The grip of a lifting handle slides on a shaft, 5 mm up or down, to steer a hoist. Released, it must return to a definite middle. Heights are from a shoulder on the shaft.

- Shaft: 20 mm across above the shoulder, 17 mm below it.
- The grip's sleeve, 33 mm outside and 28 mm inside, ends level with the shoulder in the middle position. The grip's weight and a second spring above press it down with 7 N.
- A spring stands on a clip 28 mm below the shoulder: 22 mm outside, 1.3 mm wire, 56 mm free, 0.4 N/mm. It should push up with 12 N.
- The piece between them stops at the shoulder when the grip rises, and follows the sleeve 5 mm down.
- All this sits in a bore of 33.3 mm.
- It must slide freely without grease. One per handle, 120 a year.

For a firm middle, the spring has to rest on the shaft until the hand overcomes it. So the washer's flange meets two things at once: the shoulder near its bore, and the sleeve's end near its rim. The sleeve already lies on it with 7 of the 12 N, so the grip leaves its middle at 5 N down or 7 N up. At 32 mm across it covers most of the sleeve's end and clears the surrounding bore by 0.65 mm.

The spring gives 12 N at 26 mm, and the clip is 28 mm down, which leaves 2 mm for the flange.

A 2 mm disc alone would tilt and jam on the shaft. A hub makes the guide 12 mm long in total. It has to fit between the shaft and the spring's 19.4 mm inside. A wound spring of this size can come out about 0.5 mm tighter, at 18.9 mm, and would bind on a hub of 19.2 mm, which leaves it only 0.2 mm across. So the hub is 18.8 mm outside with a bore of 17.08 mm. Its wall of 0.86 mm is thin, but it only guides; the flange carries the spring. When the grip is fully down, the hub still ends 11 mm above the clip.

Acetal, turned from rod, slides dry on steel.

CAD program (FreeCAD, mm):

```python
"""Centring washer. Sprung against the main shaft's shoulder, it gives the grip its neutral."""

import FreeCAD as App
import Part
from FreeCAD import Vector

HOOK_BEARING = (17, 30, 9)
GRIP_CLIP_Z = -430
SLEEVE_D = 33
SLEEVE_END = -402
CENTRING_T = 2
LOWER_SPRING = (1.3, 22, SLEEVE_END - CENTRING_T - GRIP_CLIP_Z, 56)


def half_section(*points):
    """The half section (radius, height) of a round piece."""
    corners = [Vector(r, 0, z) for r, z in points]
    return Part.Face(Part.makePolygon(corners + corners[:1]))


bore, rim, hub = HOOK_BEARING[0] / 2 + 0.04, SLEEVE_D / 2 - 0.5, LOWER_SPRING[1] / 2 - LOWER_SPRING[0] - 0.3  # the spring may be wound 0.5 tight across
chamfer = 0.3
section = half_section(
    (bore, 0), (rim, 0), (rim, -CENTRING_T), (hub, -CENTRING_T),
    (hub, -12 + chamfer), (hub - chamfer, -12), (bore, -12),
)

result = section.revolve(Vector(0, 0, 0), Vector(0, 0, 1), 360)
Part.show(result)
```
